A nozzle changer grips our pickup nozzle by a flange, and that flange is your part. Measure heights in mm from the face that sits on the nozzle body's 10 mm shoulder.

The changer needs a 16 mm disc from 0 to 1.4, then a hub 12 mm round, up to 6.4, with two flats 10.2 apart that key it in a pocket. A fork holds the disc while the body is pulled out from the disc's side; allow 45 N.

The body's steel post passes through you. It has a 0.2 root radius at the shoulder, a straight knurl of 6.22 mean and 6.42 crest diameter up to 3.5, then 6.0 diameter up to 6.5, interrupted by a 5.6 groove from 4.3 to 5.8. You go on from the tip's end and never come off.

Weekly ultrasonic wash at 60 °C. Mass 1 g at most; 5,000 a year, cheaply.

One gram rules out steel, since this shape would weigh 4.7 g. At 5,000 a year a mould pays for itself, and acetal is springy enough to snap on and stands the wash. It weighs about 0.8 g.

The bore is 6.2, so the knurl's crests cut in and stop it turning. I don't trust that grip against the pull, because plastic relaxes. A barb of 5.8 therefore snaps into the groove. Its ramp, 0.6 long, spreads the hub over the 6.0 post, a brief strain of 0.2/5.8 = 3.4%. Its flat upper face, at 5.7, stops 0.1 short of the groove's end to snap home. At the least overlap, 5.85 under 5.982, 45 N gives 37 MPa.

The two mould halves meet at that flat face, so the barb needs no slide. Outer walls have 1° of draft. The hub's top edge is rounded to 1.5. The bore's mouth is chamfered 0.3 to clear the post's root radius.

The part in CadQuery (millimetres):

```python
"""Flange."""

from math import sqrt
import cadquery as cq

LEAD = 0.3
SHOULDER_TOP = 12
CATCH_FROM = 16.3
CATCH_W = 1.5
CATCH_TO = CATCH_FROM + CATCH_W
DISC_D, DISC_T, DISC_R = 16, 1.4, 0.3
HUB_D, FLANGE_H, HUB_R = 12, 6.4, 1.5
HUB_FLATS, FLAT_R = 10.2, 2
FLANGE_BORE = 6.2
BARB_D, BARB_LAND, BARB_RAMP = 5.8, 0.5, 0.6  # snaps into the post's groove, against the changer's pull
BARB_SPARE = 0.1  # lets it snap in before the flange meets the shoulder
BARB_TOP = CATCH_TO - BARB_SPARE - SHOULDER_TOP
DRAFT = 1

bore, barb, land = FLANGE_BORE / 2, BARB_D / 2, BARB_TOP - BARB_LAND

disc = (
    cq.Workplane("XY")
    .circle(DISC_D / 2)
    .extrude(DISC_T, taper=DRAFT)
    .faces(">Z").edges().fillet(DISC_R)
)

r, y = HUB_D / 2, HUB_FLATS / 2
x = sqrt(r**2 - y**2)
hub_profile = (
    cq.Sketch()
    .segment((-x, -y), (x, -y))
    .arc((x, -y), (r, 0), (x, y))
    .segment((x, y), (-x, y))
    .arc((-x, y), (-r, 0), (-x, -y))
    .assemble()
    .vertices()
    .fillet(FLAT_R)
)
hub = (
    cq.Workplane("XY", origin=(0, 0, DISC_T))
    .placeSketch(hub_profile)
    .extrude(FLANGE_H - DISC_T, taper=DRAFT)
    .faces(">Z").edges().fillet(HUB_R)
)

# the mouth's chamfer starts on the knurl and clears its root
mouth = (
    cq.Workplane("XZ")
    .polyline([(0, 0), (bore + LEAD, 0), (bore, LEAD), (bore, land - BARB_RAMP), (barb, land),
               (barb, BARB_TOP), (bore, BARB_TOP), (bore, FLANGE_H), (0, FLANGE_H)])
    .close()
    .revolve(360, (0, 0, 0), (0, 1, 0))
)

# the hub's foot on the disc
foot = cq.selectors.BoxSelector(
    (-r - 0.1, -r - 0.1, DISC_T - 0.1), (r + 0.1, r + 0.1, DISC_T + 0.1), boundingbox=True
)
result = disc.union(hub).cut(mouth).edges(foot).fillet(DISC_R)
```
